Design one side of a splash hood that covers a robot's forearm and elbow joint. Sixty a year.

Origin at the elbow axis, x forward, z up, seen from outside.

- The hood's roof, 3 mm sheet, is joined along your upper edge. Its outside runs level at z 57 from x 553 back to x 56, then kicks up through a 6 mm radius and a 3.5 mm flat into a 78 mm radius round the origin, ending at 164°.
- Three M4 stand-offs meet your inner face at (535,42.5), (469,-42.5) and (323,-42.5). The screws are slotted and countersunk, 8.4 mm across the head, and must lie flush.
- The upper arm swings 8 mm inside your inner face, and its screws' heads 5 mm.
- The forearm's underside is at z -52. The open side of the elbow joint below and behind it must be hidden from splashes.

Expect acid drops and wiping by hand, no working load.

A flat sheet is enough here: the stand-offs and the roof's welded edge hold it straight. I choose 3 mm PP, the same as the roof so that the two weld, and cut it by laser. The thickness also takes flush heads. An ISO 2009 M4 head is 2.7 mm high, with a short rim above its cone, and would stand about 0.5 mm proud in a countersink no wider than itself. So the countersinks are 9.4 mm across and 2.45 mm deep, which leaves 0.55 mm of the sheet below them.

The upper edge follows the roof exactly. Behind the roof's end the 78 mm radius carries on round the elbow to 233°. There it runs without a corner into a belly of 290 mm radius, which drops to about 121 mm below the axis and hides the open side of the joint. The belly meets a straight lower edge at z -52.5, level with the forearm's underside, through a 4 mm radius.

The front edge slopes 30° back from the tip at x 553 to x 490 at the bottom. Both front screws stay behind it.

The model, in CadQuery:

```python
"""Near hood cheek, one side of the hood. It is drawn flat: x forward and y up from the elbow axis (the brief's z), the inner face on z = 0 and the outside toward +z."""

from math import asin, atan2, cos, degrees, hypot, radians, sin, sqrt, tan
import cadquery as cq

CLEARANCE = {3: 3.4, 4: 4.5, 5: 5.5, 6: 6.6, 8: 9}
SLOTTED_HEAD = 2.35  # countersink for ISO 2009, in thread diameters; wider than the head, so that its rim sinks in too
EASE = 3.5  # the flat between the roof's two hot bends
SHEET = 3  # thickness, the same as the roof's
BAR_V = 42.5
HOOD_SCREWS = [(535, BAR_V), (469, -BAR_V), (323, -BAR_V)]
HOOD_TOP = 57
HOOD_LOW = -52.5
HOOD_TIP, HOOD_RAKE = 553, 30
LOBE_R, LOBE_BLEND = 78, 6
BELLY_R, BELLY_ANGLE = 290, 53


def polar(r, angle, centre=(0, 0)):
    return centre[0] + r * cos(radians(angle)), centre[1] + r * sin(radians(angle))


LOBE_FROM = degrees(asin((HOOD_TOP + LOBE_BLEND) / hypot(LOBE_R + LOBE_BLEND, EASE)) + atan2(EASE, LOBE_R + LOBE_BLEND))
LOBE_FOOT = (LOBE_R + LOBE_BLEND) * cos(radians(LOBE_FROM)) + EASE * sin(radians(LOBE_FROM))


def make_near_hood_cheek():
    belly = polar(BELLY_R - LOBE_R, BELLY_ANGLE)
    chin = (belly[0] + sqrt(BELLY_R ** 2 - (belly[1] - HOOD_LOW) ** 2), HOOD_LOW)
    blend = (LOBE_FOOT, HOOD_TOP + LOBE_BLEND)
    kick = polar(LOBE_BLEND, 180 + LOBE_FROM, blend)
    lobe_end = 180 + BELLY_ANGLE
    return (
        cq.Workplane("XY")
        .moveTo(*chin)
        .lineTo(HOOD_TIP - (HOOD_TOP - HOOD_LOW) * tan(radians(HOOD_RAKE)), HOOD_LOW)
        .lineTo(HOOD_TIP, HOOD_TOP)
        .lineTo(LOBE_FOOT, HOOD_TOP)
        .threePointArc(polar(LOBE_BLEND, (270 + 180 + LOBE_FROM) / 2, blend), kick)
        .lineTo(*polar(LOBE_R, LOBE_FROM))
        .threePointArc(polar(LOBE_R, (LOBE_FROM + lobe_end) / 2), polar(LOBE_R, lobe_end))
        .threePointArc((belly[0], belly[1] - BELLY_R), chin)
        .close()
        .extrude(SHEET)
        .edges(cq.selectors.NearestToPointSelector((*chin, SHEET / 2)))
        .fillet(4)
        .faces(">Z")
        .workplane(origin=(0, 0, SHEET))
        .pushPoints(HOOD_SCREWS)
        .cskHole(CLEARANCE[4], SLOTTED_HEAD * 4, 90)
    )


result = make_near_hood_cheek()
```
